Job: hold a polarizer level above the slanted half mirror of a microscope's reflector cube, and keep stray light out of the path between them.

Datum: centre of the cube; x across, y back, z up. The cube is 28 mm wide in x and 26 mm in y, and its body fills only the part below the plane z = y. On that 45° plane lies the mirror, 25 x 35 x 1 mm, its 25 mm side along x and its thickness upward. The mirror is already bonded. Light 23 mm across rises through it along z. The polarizer is a disc of 25 x 1 mm and must lie above the mirror's high edge, with its top below z 19.

The cube rides on a turret at up to 180° a second, so the load is next to nothing. It must be black. Two cubes in each microscope have one: 400 a year.

I need a light block with a 45° face, a round light way and a shallow channel. Sintered black PA12 gives all of that in one piece without a tool, and its dull surface swallows stray light.

In plan the hood matches the cube, 28 x 26 mm, with a 23 mm bore for the beam. The slanted face has a channel 25.4 mm wide and 1.2 mm deep, so the hood straddles the mirror without touching it. The strips of 1.3 mm left at each side stand on the cube and are bonded there.

The mirror's high edge reaches 35 / 2 x sin 45° + 0.7 = 13.1 mm. I put the top face at z 16, which keeps material over that edge and sets the polarizer's top at 17. The disc rests on a ring 1 mm wide around the bore and is glued. At the low end the hood stops at z -11, which blunts the two strips to 2 mm. Between them the channel leaves only a thin edge, about 0.3 mm, that needs care in handling.

The model, in FreeCAD:

```python
"""Cube hood."""

import FreeCAD as App
import Part
from FreeCAD import Vector

CUBE = 26
CUBE_WIDTH = 28
CUBE_BORE = 23
HOOD_TOP = 16
MIRROR = (25, 35, 1)
MIRROR_SEAT = App.Placement(Vector(0, 0, 0), App.Rotation(Vector(1, 0, 0), 45))


def box(x0, x1, y0, y1, z0, z1):
    return Part.makeBox(x1 - x0, y1 - y0, z1 - z0, Vector(x0, y0, z0))


# it carries the analyzer over the mirror
z0 = 2 - CUBE / 2
hood = box(-CUBE_WIDTH / 2, CUBE_WIDTH / 2, -CUBE / 2, CUBE / 2, z0, HOOD_TOP)
hood = hood.cut(Part.makeCylinder(CUBE_BORE / 2, HOOD_TOP - z0, Vector(0, 0, z0)))

# everything below the mirror's seat goes
below = box(-CUBE_WIDTH, CUBE_WIDTH, -2 * CUBE, 2 * CUBE, -2 * CUBE, 0)
hood = hood.cut(below.transformed(MIRROR_SEAT.toMatrix()))

# recess for the mirror
recess = box(-MIRROR[0] / 2 - 0.2, MIRROR[0] / 2 + 0.2, -CUBE, CUBE, 0, MIRROR[2] + 0.2)
hood = hood.cut(recess.transformed(MIRROR_SEAT.toMatrix()))

result = hood.removeSplitter()
Part.show(result)
```
